On a lantern door a finger nut clamps a 0.8 mm slotted fork against a tapped boss, and this part carries the nut, which must back off four turns and never come off. From the door wall outward, the boss is threaded No. 10-24 up to 6.5 mm, the clamped nut starts at 7.3 mm with 4.8 mm of the same thread, and behind that it has a recess 6.5 mm wide and 4.2 mm deep, open to the outside. The part goes in from outside, through the nut, and mustn't reach inside the wall; fingers apply up to 0.5 N m, and 20,000 are used a year.

The nut's recess can take in a head as the nut backs off, so I use a headed stud, screwed through the nut into the boss and thread-locked there. It starts 0.6 mm from the wall and has 5.9 mm of thread in the boss.

Four turns are 4.2 mm, which puts the underside of the head 16.3 mm from the wall. The head is 6 mm across, fits the recess and has a 0.8 mm screwdriver slot. Below it lies a neck 1.2 mm long and 3.6 mm thick, so that the nut's thread can run right up to the head. If the nut is forced against the head with 0.5 N m, the pull is about 520 N, or 51 MPa in the neck.

Low-carbon wire suits heading, and thread and neck are rolled, with no metal cut away.

CAD program (CadQuery, mm):

```python
"""Stud. Its inner end is at z = 0, which lies STUD_Z outside the door wall; z runs outward to the head."""

import cadquery as cq

SPRING_T = 0.8  # strip of the fork
STUD_D, STUD_PITCH, TAP_DRILL = 4.83, 1.058, 3.8
STUD_HEAD_D = 6
STUD_HEAD_H = 1.6
NUT_L = 9
STAND_OFF, STUD_Z, STUD_SLOT = 6.5, 0.6, 0.8
RUN_OUT, RUN_OUT_D = 1.2, TAP_DRILL - 0.2  # a neck that the nut's thread passes, up to the stud's head
RECESS_DEPTH = 4.2
NUT_TURNS = 4
NUT_Z = STAND_OFF + SPRING_T
STUD_L = NUT_Z + NUT_L - RECESS_DEPTH + NUT_TURNS * STUD_PITCH - STUD_Z
THREAD_L = STUD_L - RUN_OUT


def button(d, h):
    """A domed head that stands on z = 0."""
    r = (d**2 / 4 + h**2) / (2 * h)  # radius of the dome
    return (
        cq.Workplane("XZ")
        .lineTo(d / 2, 0)
        .threePointArc((d / 4, h - r + (r**2 - d**2 / 16) ** 0.5), (0, h))
        .close()
        .revolve(360, (0, 0, 0), (0, 1, 0))
    )


stud = (
    cq.Workplane("XY")
    .circle(STUD_D / 2)
    .extrude(THREAD_L)
    .faces(">Z")
    .workplane()
    .circle(RUN_OUT_D / 2)
    .extrude(RUN_OUT)
    .union(button(STUD_HEAD_D, STUD_HEAD_H).translate((0, 0, STUD_L)))  # keeps the nut captive
)
slot = cq.Workplane("XY", origin=(0, 0, STUD_L + STUD_HEAD_H)).box(STUD_HEAD_D, STUD_SLOT, 2 * STUD_SLOT)
stud = stud.cut(slot)

result = stud
```
